Design the floor tray of a 57 kg wheeled generator, 50,000 a year. Datum: machine centre at ground; x right, y rearward, z up; mm.

Two steel rails, 50 wide, lie on it at x ±135, undersides at z 46. M8 bolts with 12 mm sleeves pass at (±134,−22), (±134,150), (±134,185), (±166,−196), (±88,−156).

Below runs an oval handle tube, 90 x 36, axis z 38. Its clamps take 4.8 mm screws at (±68,−215), 350 N upward, and (±68,185), 200 N downward. A 9.1 mm screw head on top of the tube at (0,−235) must locate it.

Wheels, 138 x 40, start at x ±172, their hubs at ±166; their 12 mm axle, carried by the rails, is at y 238, z 69. Inside each hub a 22 mm retaining washer grips the axle, from x ±164.5 outward.

Small units stand at z 64 on (170,−160), (170,−74), (−170,−160), (−170,−110), (−85,−120), (−85,−70).

Side panels screw on (M6) at x ±194, (y,z) = (−215,76), (−56,76), (104,76), (261,165); the rear panel at (±130,297,100). These screws go into clip nuts pushed over the tray's wall, 9 mm below its top edge.

Oil drains at (90,82). Spilt liquid must escape.

The tray must hold the handle's load, yet stay out of the bolts' squeeze. I mould it in PP with 30 % glass, which resists oil and is stiffer than plain PP. Walls are 3 mm with 1 degree of draft.

Holes of 12.4 mm let the steel sleeves pass, so the M8 bolts clamp steel. A tunnel along the middle rises 13 mm into the floor and takes the tube's top; a 9.5 mm hole in its roof locates the screw head. Two pairs of cross ribs bridge the tunnel near the clamps, up to z 96 in front and z 82 behind.

Wells at x ±163 clear the tyres by 7 to 8 mm sideways and 5 mm above. The axle holes are 13 mm, so the axle rests only on the rails; endwise, its washers stop it at the well walls, 0.1 mm away at the closest. Ten cored bosses take the 4.8 mm screws of clamps and units.

The side walls stop at z 85 and rise to z 174 behind, where the last side screws sit. A 30 mm hole serves the oil drain, and fourteen 6 mm holes empty the bays. The four narrow pockets at the front ribs would still hold liquid 13 to 15 mm deep, so each has its own outlet: a 6 mm hole at (±100,−242) for the two between the ribs, and a slot 10 mm long in x and 4 mm wide at (±100,−256.6) for the two ahead of them, which are only 4.7 mm wide, too narrow for a 6 mm hole.

CAD program (CadQuery, mm):

```python
"""Base."""

import cadquery as cq
from math import radians, tan

BOTH = (1, -1)
WALL = 3
DRAFT = tan(radians(1))
FLOOR_Z = 43
ARCH_Z = 143
ARCH = [(118, FLOOR_Z, 4), (186, ARCH_Z, 22)]
BASE_X, BASE_Y, WELL_X = 193.5, (-262, 296), 163
DRAIN, DRAIN_D, WEEP_D, SLEEVE_D = (90, 82), 30, 6, 12
WEEPS = [(s * x, y) for s in BOTH for x, y in ((62, -140), (62, -70), (62, -8), (62, 55), (62, 145), (80, 235), (176, -30), (100, -242))]
WEEP_SLOTS, SLOT_SIZE = [(s * 100, -256.6) for s in BOTH], (10, 4)  # the pockets ahead of the front ribs are only 4.7 wide
LEAF = 0.6
SCREW_HOLE = 7
AXLE = (238, 69)
AXLE_D = 12
FEET = [(s * 166, -196) for s in BOTH]
TUBE_Z = 38
TUBE_H = 36
OUTER_Y = (-246, 274)
SADDLE_Y = (-215, 185)
SADDLE_X = 68
GLIDE_Y = OUTER_Y[0] + 11
TAP_HEAD = 9.1
SOLE_Z = FLOOR_Z + WALL
RAIL_X = 135
RAIL_W = 50
REAR_POSTS = [(s * 134, 185) for s in BOTH]
MOUNTS = [(s * 134, y) for s in BOTH for y in (-22, 150)]
INVERTER = cq.Plane((0, -182, 157), (-1, 0, 0), (0, 1, 0))
CASE_LUGS = [(s * 88, -95) for s in BOTH]
LUG_T = 6
ANGLE_Y = INVERTER.origin.y + LUG_T
ANGLE_HOLE = 20
ANGLE_FEET = [(x, ANGLE_Y + ANGLE_HOLE) for x, _ in CASE_LUGS]
CANISTER = [(170, -160), (170, -74)], 36, 92, 2, 14, 6
CO_UNIT = [(-170, -160), (-170, -110)], 28, 36, 8, 3.5, 2
REGULATOR = [(-85, -120), (-85, -70)], 44, 24, 4, 6, 2
UNIT_LUGS, LUG_Z = CANISTER[0] + CO_UNIT[0] + REGULATOR[0], SOLE_Z + 18


def inset(corners, d):
    """The outline moved in by d."""
    moved = []
    for p, q, n in zip(corners[-1:] + corners, corners, corners[1:] + corners[:1]):
        a, b = (cq.Vector(e[0] - s[0], e[1] - s[1], 0).normalized() for s, e in ((p, q), (q, n)))
        k = d / (1 + a.dot(b))
        moved.append((q[0] - k * (a.y + b.y), q[1] + k * (a.x + b.x)))
    return moved


def rib(x, y, length, thick, low, high, d):
    """An upright rib centred on (x, y), its sides drawn in by d at the top."""
    return (
        cq.Workplane(origin=(x, y, SOLE_Z + low))
        .rect(length, thick)
        .workplane(offset=high - low)
        .rect(length - 2 * d, thick - 2 * d)
        .loft(ruled=True)
    )


def lean(z):
    return (z - FLOOR_Z) * DRAFT


def sill_seats(s):
    spots = [(-215, 76), (-56, 76), (104, 76), (261, 165)]
    return [cq.Plane((s * (BASE_X + lean(z) + WALL + LEAF), y, z), (s * DRAFT, 0, 1), (s, 0, -DRAFT)) for y, z in spots]


TAIL_SEATS = [cq.Plane((s * 130, BASE_Y[1] + lean(100) + WALL + LEAF, 100), (0, DRAFT, 1), (0, 1, -DRAFT)) for s in BOTH]
SADDLE_SCREWS = [(s * SADDLE_X, y) for y in SADDLE_Y for s in BOTH]


def plan(d):
    return cq.Sketch().rect(2 * (BASE_X - d), BASE_Y[1] - BASE_Y[0] - 2 * d).vertices().fillet(16 - d)


def base_plan(t):
    top = plan(t - (134 - t) * DRAFT).moved(cq.Location(cq.Vector(0, 0, 134 - t)))
    return (
        cq.Workplane(origin=(0, sum(BASE_Y) / 2, FLOOR_Z + t))
        .placeSketch(plan(t), top)
        .loft(ruled=True)
    )


def form(t):
    arch = [(ARCH[0][0] - 17, FLOOR_Z - 25), (330, FLOOR_Z - 25), (330, ARCH_Z), ARCH[1][:2]]
    side = (
        cq.Workplane("XZ")
        .polyline([(WELL_X - t, 0), (240, 0), (240, 200), (WELL_X - t + 200 * DRAFT, 200)])
        .close()
        .extrude(-340)
    )
    well = (
        cq.Workplane("YZ", origin=(100, 0, 0))
        .polyline(inset(arch, -t))
        .close()
        .extrude(140)
        .edges("|X and >Z")
        .edges("<Y")
        .fillet(ARCH[1][2] + t)
        .intersect(side)
    )
    tunnel = (
        cq.Workplane("XZ")
        .polyline(inset([(-72, 23), (72, 23), (39, TUBE_Z + TUBE_H / 2), (-39, TUBE_Z + TUBE_H / 2)], -t))
        .close()
        .extrude(330, both=True)
        .edges("|Y and >Z")
        .fillet(6 + t)
    )
    return base_plan(t).cut(well).cut(well.mirror("YZ")).cut(tunnel)


part = form(0).cut(form(WALL))
part = part.cut(
    cq.Workplane("YZ")
    .polyline([(-280, 64), (-250, 64), (-232, 85), (120, 85), (181, 174), (310, 174), (310, 200), (-280, 200)])
    .close()
    .extrude(230, both=True)
)
part = part.cut(
    cq.Workplane("XZ", origin=(0, 280, 0))
    .polyline([(-152, 109), (152, 109), (158, 200), (-158, 200)])
    .close()
    .extrude(-30)
)

# ribs
rib_end = RAIL_X - RAIL_W / 2 - 3
for y in (-95, -45, 30, 120):
    for s in BOTH:
        part = part.union(rib(s * (52 + rib_end) / 2, y, rib_end - 52, 2.2, -1, 8, 0.15))

# bridges that take the pull handle's load
for rows, half, crest, top in (((-253, -230.5), 195, 110, 96), ((172, 198), 107, 70, 82)):
    shape = (
        cq.Workplane("XZ")
        .polyline([(-half, 44), (half, 44), (half, 58), (crest, top), (-crest, top), (-half, 58)])
        .close()
        .extrude(330, both=True)
        .intersect(form(WALL / 2))
    )
    for y in rows:
        part = part.union(rib(0, y, 2 * half, 2.6, -2, top - SOLE_Z, 0.55).intersect(shape))

# screw bosses
boss_h = LUG_Z - SOLE_Z + 1
boss = cq.Solid.makeCone(10.4 / 2, 10.4 / 2 - boss_h * DRAFT, boss_h)
part = part.union(
    cq.Workplane(origin=(0, 0, SOLE_Z - 1))
    .pushPoints(SADDLE_SCREWS + UNIT_LUGS)
    .eachpoint(lambda loc: boss.moved(loc), useLocalCoordinates=True)
)
part = part.cut(
    cq.Workplane(origin=(0, 0, SOLE_Z - 4))
    .pushPoints(SADDLE_SCREWS + UNIT_LUGS)
    .circle(3.9 / 2)
    .extrude(24)
)

# holes in the floor
part = part.cut(
    cq.Workplane(origin=(0, 0, FLOOR_Z))
    .pushPoints(MOUNTS + REAR_POSTS + FEET + ANGLE_FEET)
    .circle(SLEEVE_D / 2 + 0.2)  # steel sleeves take the bolts' squeeze
    .pushPoints([(0, GLIDE_Y)])
    .circle(TAP_HEAD / 2 + 0.2)  # a screw's head keys the outer tube here
    .pushPoints([DRAIN])
    .circle(DRAIN_D / 2)
    .pushPoints(WEEPS)
    .circle(WEEP_D / 2)
    .pushPoints(WEEP_SLOTS)
    .slot2D(*SLOT_SIZE)
    .extrude(20)
)

# screw holes in the walls, and the axle's bore
for seat in sill_seats(1) + sill_seats(-1) + TAIL_SEATS:
    part = part.cut(cq.Workplane(seat).workplane(offset=-8).circle(SCREW_HOLE / 2).extrude(9))
part = part.cut(cq.Workplane("YZ").moveTo(*AXLE).circle((AXLE_D + 1) / 2).extrude(180, both=True))

result = part
```
